Fourteen magnets spin around the coils of a small drone motor, and this part holds them from outside and closes their magnetic circuit. Each magnet is 10 mm long, 5.1 mm wide and weighs 0.5 g, gives about 1.2 T in the air gap, and has its back on a 31.14 mm diameter. Taking the underside of the aluminium cap's 34 mm flange as datum, a 32.08 mm spigot reaches down 2 mm, the magnets fill 2 to 12 mm, and motor leads pass under the part, so it must end within 15 mm. Speed is up to 28,900 rpm outdoors; 4,000 are made a year.

The flux needs iron, so the ring is mild steel, turned inside and out from tube in one holding and then painted against rust with its bore masked. A coat of 0.02 mm in there would leave the adhesive only 0.01 mm and raise the cap's press from 0.08 to 0.12 mm. The steel that stays bare between and below the magnets is lacquered after balancing.

Half of each magnet's flux runs round the ring: 1.2 x 51 / 2 = 31 T mm². A wall of 1.4 mm behind the magnets, with the thinner ends counted in, gives 18 mm² of section and about 1.7 T. The bore is 31.2 mm, which leaves 0.03 mm for adhesive.

At the top, a 32 mm counterbore 2.2 mm deep takes the spigot and leaves 0.2 mm below it, so the flange seats first. The 0.08 mm press stresses the remaining 1 mm wall to about 130 MPa. Spinning adds roughly 30 MPa from the ring's own mass and the magnets, well inside the steel's 235 MPa.

The ring is 14 mm high. Its lower mouth tapers from 32.4 mm over 1.6 mm, to guide the magnets in.

The part in CadQuery (millimetres):

```python
"""Rotor ring. z = 0 is its lower mouth; the cap's flange seats at z = 14. The finished bell is balanced with a dab of epoxy putty on the bare land under the magnets"""

import cadquery as cq

BELL_D = 34
RING_BORE = 32
RING_H = 14
YOKE_BORE, SEAT_DEPTH, MOUTH_D, MOUTH_L = 31.2, 2.2, 32.4, 1.6


def turned(points):
    """The round piece with this half section (radius, height)."""
    return cq.Workplane("XZ").polyline(points).close().revolve(360, (0, 0), (0, 1))


r, seat, yoke, step, edge = BELL_D / 2, RING_BORE / 2, YOKE_BORE / 2, RING_H - SEAT_DEPTH, 0.2
ring = turned([(MOUTH_D / 2, 0), (r - edge, 0), (r, edge), (r, RING_H - edge), (r - edge, RING_H), (seat + edge, RING_H), (seat, RING_H - edge),
               (seat, step), (yoke, step), (yoke, MOUTH_L)])

result = ring
```
